- A robot's wrist has a long bore of 62.5 with a ball bearing at its inner end. Something must keep that bearing in place and keep the wrist's grease out of the forearm, which is dry inside.
- Datum: the floor of the forearm's recess, an annulus from 54 to 72 across, which closes the bore.
- The bearing's outer ring, 62 across, begins at 109.
- A gear hub, 40 across, turns on the axis and begins at 100. A lip seal of 40 x 55 x 7 is to run on it.
- A shaft of 36 passes through.
- Thrust from the gear: about 170 N at peak.
- Quantity: 25 a year.

A plain sleeve does the first job. It carries the bearing's thrust straight to the forearm, with no thread or ring groove in the thin-walled wrist. I turn it from C45 tube, 108.8 long. The 0.2 mm left over ensures that the forearm's flange closes before the sleeve is squeezed.

Outside it is 62.26, a free slide in the bore. Inside it is 53, widened to 55 over the last 8 mm for the seal, which lies 1 mm back from the sleeve's end.

Grease could still creep round the outside, so an O-ring of 59 x 2 sits in a groove 2.7 wide near the forearm end. Between a groove root of 59.2 and the 62.5 bore it has 1.65 mm, a squeeze of about 17 %. The wall under the groove is 3.1 mm, ample for 170 N.

The model, in CadQuery:

```python
"""Bearing spacer. The solid's z = 0 is its forearm end, and z runs toward the bearing.
SPACER's two places and the names in _X count from the wrist's centre, where the brief's datum lies at -156."""

import cadquery as cq

BEARINGS = {"6801": (12, 21, 5), "6001": (12, 28, 8), "6807": (35, 47, 7), "6908": (40, 62, 12)}  # all sealed on both sides, with C4 clearance for their tight seats
PLAY = 0.04
FORE_L = 1016
HUB_SEAL = (40, 55, 7)
FORE_END = 866
SPIGOT_X = FORE_END - FORE_L - 5
MITRE_BEARING_X = -35
NECK_BORE_X = MITRE_BEARING_X - BEARINGS["6908"][2]
SPACER = (62.3, 4.65, SPIGOT_X - 0.9, NECK_BORE_X - 0.1)  # takes the mitre gear's thrust to the forearm, and holds the hub's seal
SPACER_L = SPACER[3] - SPACER[2]
SPACER_GROOVE = (59.2, (10, 12.7))


def make_spacer():
    d, wall = SPACER[:2]
    root, (low, high) = SPACER_GROOVE
    groove = cq.Workplane("XY").workplane(offset=low).circle(d).circle(root / 2).extrude(high - low)
    return (
        cq.Workplane("XY")
        .circle((d - PLAY) / 2)
        .circle(d / 2 - wall)
        .extrude(SPACER_L)
        .faces(">Z")
        .workplane(origin=(0, 0, SPACER_L))
        .hole(HUB_SEAL[1], HUB_SEAL[2] + 1)
        .faces("<Z or >Z")
        .edges()
        .chamfer(0.5)
        .cut(groove)
    )


result = make_spacer()
```
